Two cable conduits lie in an open channel along a robot's lower arm. Cover them against spatter, but leave the channel's ends open where the conduits come out.

Datum is the shoulder axis, x forward, z along the arm. The arm's machined rim is flat from about z 160 to 605. Its front edge lies at x 53 at z 184 and curves in to 37 by z 280; its rear edge runs from −111 to −105. Stay within 3 mm of those edges.

M5 threads: (−100, 196), (40, 196), and x −97 and 29 at both z 385 and z 570.

The conduit clamps nearly fill the channel. Their screw heads, 10 mm across, rise 2 mm above the rim at x −47 and −5 on z 212, and at x −55 and −13 on z 556. We build 800 arms a year, one cover each.

The rim is flat and the cover carries nothing, so a flat sheet is enough: DC01, 1.9 mm, laser cut and painted. Steel stands weld spatter better than plastic would.

The clamp screws rise 2 mm above the rim. Rather than bend or dome the sheet over them, the cover has four 11 mm holes, and the heads end about level with its outer face. That keeps the part flat.

It runs from z 184 to 584, inside the flat of the rim, so the conduits leave freely at both ends. The outline keeps within 3 mm of the arm's edges, with a 150 mm radius at the front where the arm narrows. The rear side is straight and stands out by up to 2 mm. Corners are rounded to 8 mm and the edges deburred, since people handle the cover at every cable change. Six 5.5 mm holes take the M5 screws.

CAD program (CadQuery, mm):

```python
"""Arm cover, drawn flat. The origin is on the shoulder axis; x is the arm's x, y is the arm's z, and z runs outward from the rim."""

import math
import cadquery as cq


def ring(pcd, count, start=0, centre=(0, 0)):
    """Points evenly spaced on a bolt circle."""
    return [polar(pcd / 2, start + k * 360 / count, centre) for k in range(count)]


def polar(r, angle, centre=(0, 0)):
    return centre[0] + r * math.cos(math.radians(angle)), centre[1] + r * math.sin(math.radians(angle))


def grid(us, vs):
    return [(u, v) for u in us for v in vs]


CLEAR = {3: 3.4, 4: 4.5, 5: 5.5, 6: 6.6, 8: 9, 10: 11, 12: 13.5, 16: 18}
SHEET = 1.9
CLAMP_PITCH = 42
CLAMP_HEAD_HOLE = 11


def clamp_holes(x, z, heading):
    return ring(CLAMP_PITCH, 2, heading + 90, (x, z))


ARM_CLAMPS = [(-26, 212, 90), (-34, 556, 90)]
ARM_COVER_SCREWS = [(-100, 196), (40, 196), *grid((-97, 29), (385, 570))]
ARM_COVER = [(-108, 184, 8), (51, 184, 8), (36, 240, 150), (36, 584, 8), (-103, 584, 8)]  # corners (u, v, r)

part = cq.Workplane("XY").polyline([(u, v) for u, v, r in ARM_COVER]).close().extrude(SHEET)
for u, v, r in ARM_COVER:
    part = part.edges("|Z").edges(cq.selectors.NearestToPointSelector((u, v, SHEET / 2))).fillet(r)

result = (
    part.faces(">Z").workplane(origin=(0, 0, 0))
    .pushPoints(ARM_COVER_SCREWS).hole(CLEAR[5])
    .pushPoints([p for clamp in ARM_CLAMPS for p in clamp_holes(*clamp)]).hole(CLAMP_HEAD_HOLE)
)
```
